Front end of a 1.5 kW servo motor. It bolts to the machine and carries the front bearing. z runs rearward from the mounting face.
- Machine: 130 square flange, 110 h7 pilot to z = -6, four M8 on a 145 circle at 45°, screwed from behind.
- Housing: face at z = 18.5, bore 120, outline of four 88 wide panels on a 129 tube. M6 threads on a 138 circle at 34.5° and every 90°; a 3 mm dowel at -34.5°, 4 proud. Heads stay below the mounting face.
- Bearing: 62 outside, z = 4 to 20, 710 N radial.
- Bearing retainer: flange seat at z = 14.7, a cone from 71.2 across there to 61.2 at z = 20, three M4 on a 94 circle, three 3 mm pegs on 81, all at 0°, 120°, 240°. Its screws are driven from behind, past the rotor, 69.5 across.
- Shaft collar 28, with an optional 28 x 45 x 5 oil seal. From z = 0.3 the shaft is 30, with a circlip 40 across at z = 2.5 to 4.
- Assembly fixture: three 3 mm pins on a 77 circle, at 0°, 120°, 240°.
- Winding behind: from z = 21 inside 112 diameter, z = 24 outside it.
- Watertight housing joint; 20,000 a year.

The M8 screws need a solid flange, here 11.5 mm thick. High-pressure die casting would leave pores in it, so the shield is gravity die cast in A356, with 1.1 mm of stock on the pilot, spigot and bearing seat.

The M6 heads sink 6.3 mm, which leaves them 0.3 mm under the face. A 5 mm spigot with 0.08 mm of play centres the housing. Its groove leaves 1.15 mm for a 1.5 mm O-ring, a squeeze of 23%.

The bearing sits in a hub 71 mm across. Round it the casting is hollow, with six ribs. The web is mostly 4.5 mm thick or more, but thins to about 2 mm at the pilot's root, which needs a strength test. Three ribs are 3.7 mm wide at the top and 4.6 mm at the web; the other three are 9.7 and 10.6 mm, to take the retainer's threads and pegs. The hub's end is chamfered to clear the retainer's cone.

The seal seat is 45 mm across and 5 mm deep, and a 31 mm hole clears the collar and, by 0.5 mm all round, the 30 mm journal behind it. The fixture holes are blind, so nothing leaks through them.

The part in build123d (millimetres):

```python
"""Front shield."""

from functools import cache
from math import cos, radians, sin, tan
from build123d import *

FRAME, FLANGE_T, FLANGE_CORNER_R = 130, 11.5, 10
PILOT_D, PILOT_H = 109.98, 6
BOLT_CIRCLE, BOLT_HOLE_D = 145, 9
HOUSING_FRONT = 18.5
PANEL_W, PANEL_CORNER_R, TUBE_D = 88, 5, 129
TIE_CIRCLE, TIE_ANGLE, TIE_HOLE_D, TIE_SINK_D, TIE_SINK_DEPTH = 138, 34.5, 6.6, 11, 6.3
EDGE_R = 2
DRAFT = 1
CORE_DRAFT = 3
ROOT_R = 1
RIB_T = 3
FRONT_STOCK, FRONT_ROOT_R, BAY_R, LEAD_IN = 1.1, 1.6, 3, 0.5
FACE_STEPS = [(100, -4), (86, -2.5), (66, -4), (56, -5.5)]
FACE_STEP_R, FACE_HOLE_CIRCLE, FACE_HOLE_D, FACE_HOLE_MOUTH_D = 0.6, 77, 3.3, 4.5
FACE_HOLE_DEPTH = 4
SEAL_SEAT_D, SEAL_SEAT_FLOOR, FRONT_HOLE_D = 45, -0.5, 31  # seat for the optional oil seal 28 x 45 x 5
FRONT_BORE_D = 120
SPIGOT_PLAY = 0.08
SPIGOT_L = 5
SPIGOT_WALL = 3.5
GLAND_W = 2.15
GLAND_DEPTH = 1.15
GLAND_FROM = 1.2
DOWEL_HOLE_D = 3.1
DOWEL_HOLE_DEPTH = 4.5
FRONT_BEARING, FRONT_BEARING_Z = (30, 62, 16, 39.6), 4
FRONT_BEARING_END = FRONT_BEARING_Z + FRONT_BEARING[2]
FRONT_HUB_D, FRONT_HUB_END, FRONT_WEB_Z = 71, 18, 2
FRONT_RELIEF_D, FRONT_RELIEF_Z, FRONT_RIBS = 55, 1.5, 6
RETAINER_DISH = 5
RETAINER_CIRCLE, RETAINER_RIB_W = 94, 9  # a driver with a nose of 18 passes the rotor to these screws
RETAINER_PEG_CIRCLE = 81
RETAINER_PEG_DEPTH = 2
RETAINER_NIP = 0.3  # its flange stands so far off the ribs before it is tightened, so it clamps the narrowest ring too
RETAINER_FLANGE_Z = FRONT_BEARING_END - RETAINER_DISH
RETAINER_SEAT_Z, RETAINER_SEAT_D, HUB_CHAMFER = RETAINER_FLANGE_Z - RETAINER_NIP, (70, 110), 3
TAP_DRILL = {3: 2.5, 4: 3.3, 6: 5}
DRILL_POINT = 140
RETAINER_THREAD = (4, 9.5, 11)
TOP = (Align.CENTER, Align.CENTER, Align.MAX)


def polar(radius, angle):
    return radius * cos(radians(angle)), radius * sin(radians(angle))


def lean(height, angle=DRAFT):
    """How far a drafted wall moves over that height."""
    return height * tan(radians(angle))


TIE_SPOTS = [polar(TIE_CIRCLE / 2, TIE_ANGLE + 90 * k) for k in range(4)]
DOWEL_SPOT = polar(TIE_CIRCLE / 2, -TIE_ANGLE)
BOLT_SPOTS = [polar(BOLT_CIRCLE / 2, 45 + 90 * k) for k in range(4)]
FACE_HOLE_SPOTS, RETAINER_SPOTS, RETAINER_PEG_SPOTS = ([polar(d / 2, 120 * k) for k in range(3)] for d in (FACE_HOLE_CIRCLE, RETAINER_CIRCLE, RETAINER_PEG_CIRCLE))


def section(points, rounds=None):
    """Half a section of a round piece from (radius, z) points; rounds gives corners, by their number, a radius."""
    with BuildSketch(Plane.XZ) as sketch:
        Polygon(*points, align=None)
        for number, radius in (rounds or {}).items():
            fillet(sketch.vertices().sort_by_distance(points[number])[0], radius)
    return sketch.sketch


def ring_section(inner_d, outer_d, z0, z1):
    return section([(inner_d / 2, z0), (outer_d / 2, z0), (outer_d / 2, z1), (inner_d / 2, z1)])


def drilled(d, depth, tapped_d=None, tapped_depth=0):
    """A blind hole from z = 0 down with the drill's point, and its thread at the major diameter."""
    mouth = [(tapped_d / 2, 0), (tapped_d / 2, -tapped_depth), (d / 2, -tapped_depth)] if tapped_d else [(d / 2, 0)]
    with BuildPart(mode=Mode.PRIVATE) as hole:
        revolve(section([(0, 0), *mouth, (d / 2, -depth), (0, -depth - d / 2 / tan(radians(DRILL_POINT / 2)))]), Axis.Z)
    return hole.part


def tapped(size, tapped_depth, drilled_depth):
    return drilled(TAP_DRILL[size], drilled_depth, size, tapped_depth)


def facing(z, spots, way=1):
    """Places on a face at z that looks toward +Z (way 1) or -Z (way -1)."""
    return [Location((x, y, z), (0 if way > 0 else 180, 0, 0)) for x, y in spots]


def down(z):
    """The plane at z seen from -Z, for what is extruded that way."""
    return Plane((0, 0, z), x_dir=(1, 0, 0), z_dir=(0, 0, -1))


def cores(sketch, depth, angle, root_r):
    """The die's steel in each face of the sketch: drafted, and rounded where it forms the floor."""
    solids = []
    for face in sketch.faces():
        plane = Plane(face)
        with BuildPart(mode=Mode.PRIVATE) as core:
            extrude(face, depth)
            draft(core.faces().sort_by(Axis.Z)[1:-1], plane, angle)
            fillet(core.faces().sort_by(Axis(plane.origin, plane.z_dir))[-1].edges(), root_r)
        solids.append(core.part)
    return solids


def body_outline(z):
    """Four panels on a tube: the recessed corners leave room for the mounting bolts."""
    with BuildSketch(Plane.XY.offset(z)) as sketch:
        RectangleRounded(FRAME, PANEL_W, PANEL_CORNER_R)
        RectangleRounded(PANEL_W, FRAME, PANEL_CORNER_R)
        Circle(TUBE_D / 2)
        fillet(sketch.vertices().filter_by(lambda v: abs(Vector(v).length - TUBE_D / 2) < 0.01), ROOT_R)
    return sketch.sketch


def spigot_path(bore_d, face_z, way):
    """The turned outline of a spigot, from its end to the joint face; way is the side that it points to."""
    r, end = (bore_d - SPIGOT_PLAY) / 2, face_z + way * SPIGOT_L
    return [(r - LEAD_IN, end), (r, end - way * LEAD_IN), (r, face_z)]


def gland(bore_d, face_z, way):
    """Root diameter and both flanks of the O-ring groove on a spigot."""
    return bore_d - 2 * GLAND_DEPTH, *sorted((face_z + way * GLAND_FROM, face_z + way * (GLAND_FROM + GLAND_W)))


FRONT_SPIGOT = (FRONT_BORE_D, HOUSING_FRONT, 1)
CLEAR_R = FRAME * 0.7  # beyond the corners of every piece


@cache
def front_shield_casting():
    parting, joint = -FRONT_STOCK, HOUSING_FRONT + FRONT_STOCK
    spigot_end, hub_end = joint + SPIGOT_L, FRONT_HUB_END + FRONT_STOCK
    wall_r, seat_r = FRONT_BORE_D / 2 - SPIGOT_WALL, FRONT_BEARING[1] / 2 - FRONT_STOCK
    with BuildPart() as casting:
        # flange and neck
        with BuildSketch(Plane.XY.offset(parting)):
            RectangleRounded(FRAME, FRAME, FLANGE_CORNER_R)
        extrude(amount=FLANGE_T - parting, taper=DRAFT)
        fillet(casting.edges().group_by(Axis.Z)[-1], EDGE_R)
        extrude(body_outline(parting), joint - parting, taper=DRAFT)
        # pilot with its stepped face; the middle is cast full and feeds the hub
        face, level, pilot_r = [], -PILOT_H, PILOT_D / 2 + FRONT_STOCK
        for d, inside in FACE_STEPS:
            slope = lean(abs(inside - level), 10) / 2
            face += [(d / 2 + slope, level), (d / 2 - slope, inside)]
            level = inside
        revolve(section([(pilot_r + lean(PILOT_H, CORE_DRAFT), parting), (pilot_r, -PILOT_H), *face, (0, level), (0, parting)],
                        dict.fromkeys(range(2, 2 + len(face)), FACE_STEP_R)), Axis.Z)
        # spigot
        revolve(section([(0, joint), (FRONT_BORE_D / 2 + FRONT_STOCK + lean(SPIGOT_L, CORE_DRAFT), joint),
                         (FRONT_BORE_D / 2 + FRONT_STOCK, spigot_end), (0, spigot_end)]), Axis.Z)
        # hollow round the bearing hub, with ribs; three wide ones take the retainer's screws
        with BuildSketch(down(spigot_end), mode=Mode.PRIVATE) as bays:
            Circle(wall_r)
            Circle(FRONT_HUB_D / 2, mode=Mode.SUBTRACT)
            with PolarLocations(wall_r / 2, FRONT_RIBS):
                Rectangle(wall_r + 1, RIB_T, mode=Mode.SUBTRACT)
            with PolarLocations(wall_r / 2, len(RETAINER_SPOTS)):
                Rectangle(wall_r + 1, RETAINER_RIB_W, mode=Mode.SUBTRACT)
            fillet(bays.vertices(), BAY_R)
        add(cores(bays.sketch, spigot_end - FRONT_WEB_Z, 2, FRONT_ROOT_R), mode=Mode.SUBTRACT)
        rib_end, hub_r = RETAINER_SEAT_Z + FRONT_STOCK, FRONT_HUB_D / 2
        revolve(section([(0, spigot_end), (wall_r, spigot_end), (wall_r - lean(spigot_end - rib_end, 2), rib_end),
                         (hub_r + 1.5, rib_end), (hub_r - 0.5, hub_end), (seat_r, hub_end),
                         (seat_r - lean(FRONT_BEARING[2], 2), FRONT_BEARING_Z + FRONT_STOCK), (FRONT_RELIEF_D / 2, FRONT_BEARING_Z + FRONT_STOCK),
                         (FRONT_RELIEF_D / 2 - 0.5, FRONT_RELIEF_Z), (0, FRONT_RELIEF_Z)], {6: FRONT_ROOT_R, 8: FRONT_ROOT_R}), Axis.Z, mode=Mode.SUBTRACT)
    return casting.part


PILOT_PATH = [(PILOT_D / 2 - LEAD_IN, -PILOT_H), (PILOT_D / 2, LEAD_IN - PILOT_H), (PILOT_D / 2, 0)]
SEAL_SEAT_PATH = [(SEAL_SEAT_D / 2 + LEAD_IN, FACE_STEPS[-1][1]), (SEAL_SEAT_D / 2, FACE_STEPS[-1][1] + LEAD_IN), (SEAL_SEAT_D / 2, SEAL_SEAT_FLOOR)]
FRONT_POCKET_PATH = [(FRONT_BEARING[1] / 2 + LEAD_IN, FRONT_HUB_END), (FRONT_BEARING[1] / 2, FRONT_HUB_END - LEAD_IN), (FRONT_BEARING[1] / 2, FRONT_BEARING_Z)]
HUB_EDGE = (RETAINER_SEAT_D[0] / 2, FRONT_HUB_END - HUB_CHAMFER)  # foot of the hub's chamfer, under the retainer's cone


@cache
def make_front_shield():
    spigot = spigot_path(*FRONT_SPIGOT)
    end, wall_r = spigot[0][1], FRONT_BORE_D / 2 - SPIGOT_WALL
    root_d, *flanks = gland(*FRONT_SPIGOT)
    with BuildPart() as shield:
        add(front_shield_casting())
        # mounting face, pilot and seal seat
        revolve(section([*PILOT_PATH, (CLEAR_R, 0), (CLEAR_R, -PILOT_H)]), Axis.Z, mode=Mode.SUBTRACT)
        revolve(section([*SEAL_SEAT_PATH, (0, SEAL_SEAT_FLOOR), (0, FACE_STEPS[-1][1])]), Axis.Z, mode=Mode.SUBTRACT)
        Cylinder(FRONT_HOLE_D / 2, 2 * PILOT_H, mode=Mode.SUBTRACT)
        # joint face, spigot, O-ring groove and bearing pocket
        revolve(section([(0, end), *spigot, (CLEAR_R, HOUSING_FRONT), (CLEAR_R, end + 2), (0, end + 2)]), Axis.Z, mode=Mode.SUBTRACT)
        revolve(ring_section(root_d, FRONT_BORE_D, *flanks), Axis.Z, mode=Mode.SUBTRACT)
        revolve(section([(0, end), (wall_r - 2, end), (wall_r - 2, FRONT_HUB_END), *FRONT_POCKET_PATH, (0, FRONT_BEARING_Z)]), Axis.Z, mode=Mode.SUBTRACT)
        # seat of the retainer's flange on the ribs
        inner_r, outer_r = (d / 2 for d in RETAINER_SEAT_D)
        revolve(section([(inner_r - HUB_CHAMFER, FRONT_HUB_END), HUB_EDGE, (inner_r, RETAINER_SEAT_Z), (outer_r, RETAINER_SEAT_Z), (outer_r, FRONT_HUB_END)]),
                Axis.Z, mode=Mode.SUBTRACT)
        # mounting holes and sunk tie screws
        with Locations(*facing(0, BOLT_SPOTS, -1)):
            Hole(BOLT_HOLE_D / 2, FLANGE_T)
        with Locations(*facing(0, TIE_SPOTS, -1)):
            CounterBoreHole(TIE_HOLE_D / 2, TIE_SINK_D / 2, TIE_SINK_DEPTH, HOUSING_FRONT)
        # three open holes in the face take the pins of the assembly fixture; they are blind, so nothing leaks through
        with Locations(*facing(FACE_STEPS[1][1], FACE_HOLE_SPOTS, -1)):
            add(drilled(FACE_HOLE_D, FACE_HOLE_DEPTH), mode=Mode.SUBTRACT)
            Cone(0, FACE_HOLE_MOUTH_D / 2, FACE_HOLE_MOUTH_D / 2, align=TOP, mode=Mode.SUBTRACT)
        # the retainer's screws and pegs, and the dowel
        with Locations(*facing(RETAINER_SEAT_Z, RETAINER_SPOTS)):
            add(tapped(*RETAINER_THREAD), mode=Mode.SUBTRACT)
        with Locations(*facing(RETAINER_SEAT_Z, RETAINER_PEG_SPOTS)):
            add(drilled(TAP_DRILL[4], RETAINER_PEG_DEPTH), mode=Mode.SUBTRACT)
        with Locations(*facing(HOUSING_FRONT, [DOWEL_SPOT])):
            add(drilled(DOWEL_HOLE_D, DOWEL_HOLE_DEPTH), mode=Mode.SUBTRACT)
    return shield.part


result = make_front_shield()
```
